A top-hung sheet-metal door, 1,017 wide, is lifted by one gas spring near one edge. This rail must bring the lift across to the other edge. Measure x from a side edge and heights from the ground.
- Two upright ribs, 20 wide and 50 deep, are welded behind the skin. Their outer faces are at x = 28 and 989, and their tops at 2,005.
- The skin is flat up to 2,060, where it bends inward.
- Air slots reach up to 1,985 and stay open.
- Plates 6 thick, which run up toward the hinges, join the rail's inner face beside the ribs. One of them holds the spring.
- A firewall's notch leaves 108 behind the skin.
- The open door needs 185 N m about its hinge; half of that must cross the rail.
- 120 a year.

The rail's job is torsion, so it has to be a closed tube. In 50 x 40 x 2 section, 92 N m twists it by about 0.4°. An open channel of the same wall would be about 400 times softer, and the far corner would hang.

The tube stands on the rib tops at 2,005 and ends at 2,045, above the air slots and below the bend. Its 50 mm depth matches the ribs and leaves 58 mm in the firewall's notch.

Shear stress is only 13 MPa, so mild steel does, and it welds well to the thin skin. I saw it square at 961 mm, flush with the ribs' outer faces.

The part in FreeCAD (millimetres):

```python
"""Grille door rail."""

import FreeCAD as App
import Part
from FreeCAD import Vector

CORNER_R = 130
SKIN_T = 2
SEAM = 4
SEAM_X = (1437, 2458)
TAIL_DOOR_Y = (-590, 790)
WALL_T = 3
DOOR_W = (SEAM_X[0] - WALL_T - SEAM, SEAM_X[1] - SEAM_X[0] - SEAM, TAIL_DOOR_Y[1] - TAIL_DOOR_Y[0])  # front, grille and tail door
RIB_X = (28, 48)
DOOR_RAIL_Z = (2005, 2045)


def oblong(us, vs, r, a, b):
    """A bar along X from a to b, with its long edges rounded."""
    bar = Part.makeBox(b - a, us[1] - us[0], vs[1] - vs[0], Vector(a, us[0], vs[0]))
    return bar.makeFillet(r, [e for e in bar.Edges if abs(e.Length - (b - a)) < 1e-6])


def box_tube(us, vs, wall, a, b):
    """A hollow section to EN 10219."""
    outer = oblong(us, vs, 2 * wall, a, b)
    inner = oblong((us[0] + wall, us[1] - wall), (vs[0] + wall, vs[1] - wall), wall, a, b)
    return outer.cut(inner)


RIB_Y = (SKIN_T - CORNER_R, SKIN_T - CORNER_R + 50)
width = DOOR_W[1]

result = box_tube(RIB_Y, DOOR_RAIL_Z, 2, RIB_X[0], width - RIB_X[0])
Part.show(result)
```
